Under the screw of a cable terminal sits a part that presses the strands onto a copper tongue. The screw turns; this part may not, and it must follow the screw both ways.

Sizes count from the screw's axis and the screw's end face.
- Screw: M7, pushing with about 2 kN. From its end stands a hollow stud, 3.4 mm in diameter and 0.7 mm long, whose rim is flared to 4.2 mm after assembly. Nothing that turns may touch the strands.
- Surrounding clamp: 9.6 mm wide inside and 8 mm long, with a rounded ear that reaches 4.5 mm from the axis toward the cable's entry. With the clamp fully open, the ear's underside lies 0.1 mm above the screw's end.
- Plastic shutter: carried in front of the cable mouth, just outside that ear. It has two 1.56 mm stubs, 4.4 mm apart and 4.7 mm above the screw's end.
- Cables from 0.75 to 35 mm².
- Corrosion protection; 2,000,000 a year.

The part needs a pressing face and a carrier for the shutter, at right angles to each other. One bent strip of DC01 steel gives both.

It is 0.76 mm thick, just more than the stud's 0.7 mm. A 3.6 mm hole with a 90 degree countersink sinks the flared rim, so the strands touch only the plate. The screw's end bears on it right round the hole, and the plate needn't span a gap under the 2 kN.

At 8.6 mm wide it has 0.5 mm of play a side in the clamp, too little to turn round. It runs through the clamp and then bends up into a flap. The flap's inner face stands 4.7 mm from the axis, 0.2 mm outside the ear. Two 1.5 mm holes in it hold the shutter's stubs, which are pressed in.

The bend is tight, with an inner radius of 0.3 mm, which soft DC01 takes at this thickness. With the clamp fully open it clears the ear's lower edge by 0.08 mm, and the cable has the 7.9 mm that 35 mm² needs. A radius of 0.8 mm would run 0.1 mm into that edge; the plate would stop 0.15 mm short and leave only 7.75 mm.

Holes and outline are stamped, the flap is bent, and the plate is hardened against the screw's end, then zinc plated and passivated black.

CAD program (CadQuery, mm):

```python
"""Pressure plate. Swivels on the screw's stud, which lies sunk in it; its upturned flap carries the shutter.

The screw's axis is Y, and X points to the cable's entry. Y counts up from the face of the breaker's mounting rail; the screw's end lies at Y = 28.265.
"""

import cadquery as cq

PLAY = 0.1
STRIP_T = 1.21
PLATE_T = 0.76
TONGUE_Y = 19
OPENING = 7.9
BOX_W = 8
SWIVEL_D = 3.4
FLARE = 0.4
PRESSURE_W = 8.6
PRESSURE_R = 0.3  # inside the bend; clears the lower edge of the clamp's ear
FLAP_X = 5.1
FLAP_TOP = 35.5
STUB_D = 1.5
STUB_Y = 33
STUB_Z = 2.2
JAW_FRONT = TONGUE_Y + STRIP_T / 2
PRESSURE_Y = JAW_FRONT + OPENING + PLATE_T / 2
SHUTTER_X = FLAP_X + PLATE_T / 2

OUTER_BEND = (SHUTTER_X, PRESSURE_Y - PLATE_T / 2)
INNER_BEND = (FLAP_X - PLATE_T / 2, PRESSURE_Y + PLATE_T / 2)

part = (
    cq.Workplane("XY")
    .polyline([
        (-BOX_W / 2, OUTER_BEND[1]),
        OUTER_BEND,
        (SHUTTER_X, FLAP_TOP),
        (INNER_BEND[0], FLAP_TOP),
        INNER_BEND,
        (-BOX_W / 2, INNER_BEND[1]),
    ])
    .close()
    .extrude(PRESSURE_W / 2, both=True)
)
part = part.edges(cq.selectors.NearestToPointSelector((*INNER_BEND, 0))).fillet(PRESSURE_R)
part = part.edges(cq.selectors.NearestToPointSelector((*OUTER_BEND, 0))).fillet(PRESSURE_R + PLATE_T)

result = (
    part
    .copyWorkplane(cq.Workplane("XZ", origin=(0, PRESSURE_Y - PLATE_T / 2, 0)))
    .pushPoints([(0, 0)])
    .cskHole(SWIVEL_D + 2 * PLAY, SWIVEL_D + 2 * (PLAY + FLARE), 90)
    .copyWorkplane(cq.Workplane("YZ", origin=(SHUTTER_X, 0, 0)))
    .pushPoints([(STUB_Y, STUB_Z), (STUB_Y, -STUB_Z)])
    .circle(STUB_D / 2)
    .cutBlind(-PLATE_T)
)
```
